This piece joins a ball nut to a hollow rod inside a 40 mm bore and passes 1,200 N between them both ways, while two plastic guide shoes keep it from turning under 0.95 N m. The rod is 25 mm outside and ends in 2 mm of thread relief, its neck, and 10 mm of M24 x 1 thread; the nut has an M20 x 1 nose 10 mm long and a body 25.5 mm in diameter and 24 mm long; a 12 mm screw runs through on the same axis. The shoes, 16.08 by 27.85 mm with a gate stub of up to 0.8 mm at one end, seat 15.5 mm above and below that axis, and a ring magnet of 38.5 x 32 x 4 mm has to travel along for position switches. TPU bumpers, 31.8 mm outside and 26 mm inside, stop it at both ends; 4,000 are needed a year.

Thread axes must line up and the moving mass should stay low, so it is turned from 6061-T6, with the two shoe pockets milled afterwards.

The length of 56 mm is a stack: 16 for the rod's pilot and thread, a 4 mm web, 2 of thread relief, 10 for the nut's nose and 24 for its body. The rod's end bears on the web, whose 14 mm hole clears the screw by 1 mm all round. The nut's shoulder bears on its own ledge.

The outside is 39 mm, so only the shoes touch the bore. Their pockets are 16 by 28 mm, for a press fit across the width, and start 9 mm from the front. The thinnest wall under them, over the nut's body, is 2.7 mm. A relief of 0.8 mm in each end clears the gate whichever way round a shoe goes in. The magnet sits on a 31.9 mm step at the rear.

The model, in build123d:

```python
"""Piston."""

from build123d import *

lead_in = 0.5
rod_d = 25
rod_thread, rod_thread_l, rod_pilot_l = 24, 12, 4  # eight fine turns are stronger than the tube's neck
relief_l = 2
piston_d, piston_l, piston_web_d = 39, 56, 14
nut_d, nut_l, nut_thread, nut_nose_l = 25.5, 24, 20, 10
magnet_bore = 32
magnet_seat_l = 10
shoe_w, shoe_l, shoe_r, shoe_floor, shoe_at = 16, 28, 3.5, 15.5, 9
gate_room = 0.8  # a relief in each end of the pocket clears the shoe's gate, whichever way round it goes in


def turned(*outline):
    """Half section (diameter, z) for a revolve about Z."""
    with BuildSketch(Plane.XZ) as half:
        Polygon(*[(d / 2, z) for d, z in outline], align=None)
    return half.sketch


rod_stop, nut_stop = rod_pilot_l + rod_thread_l, piston_l - nut_l
nut_nose_end, magnet_stop = nut_stop - nut_nose_l, piston_l - magnet_seat_l


def piston_outside():
    seat = magnet_bore - 0.1
    return [(piston_d - 2, 0), (piston_d, 1), (piston_d, magnet_stop - lead_in), (piston_d - 2 * lead_in, magnet_stop), (seat, magnet_stop),
            (seat, piston_l - lead_in), (seat - 2 * lead_in, piston_l)]


room = nut_d + 0.1
with BuildPart() as piston:
    revolve(turned(*piston_outside(), (room + 0.6, piston_l), (room, piston_l - 0.3), (room, nut_stop), (nut_thread, nut_stop),
                   (nut_thread, nut_nose_end), (nut_thread + 0.3, nut_nose_end), (nut_thread + 0.3, nut_nose_end - relief_l),
                   (piston_web_d, nut_nose_end - relief_l), (piston_web_d, rod_stop), (rod_thread + 0.3, rod_stop),
                   (rod_thread + 0.3, rod_stop - relief_l), (rod_thread, rod_stop - relief_l), (rod_thread, rod_pilot_l + 1), (rod_d, rod_pilot_l + 1),
                   (rod_d, 0.3), (rod_d + 0.6, 0)), Axis.Z)
    for side in (1, -1):
        with BuildSketch(Plane((0, side * shoe_floor, shoe_at + shoe_l / 2), (1, 0, 0), (0, side, 0))):
            RectangleRounded(shoe_w, shoe_l, shoe_r)
            SlotOverall(shoe_l + 2 * gate_room, 2 * shoe_r, rotation=90)
        extrude(amount=piston_d / 2 - shoe_floor, mode=Mode.SUBTRACT)

result = piston.part
```
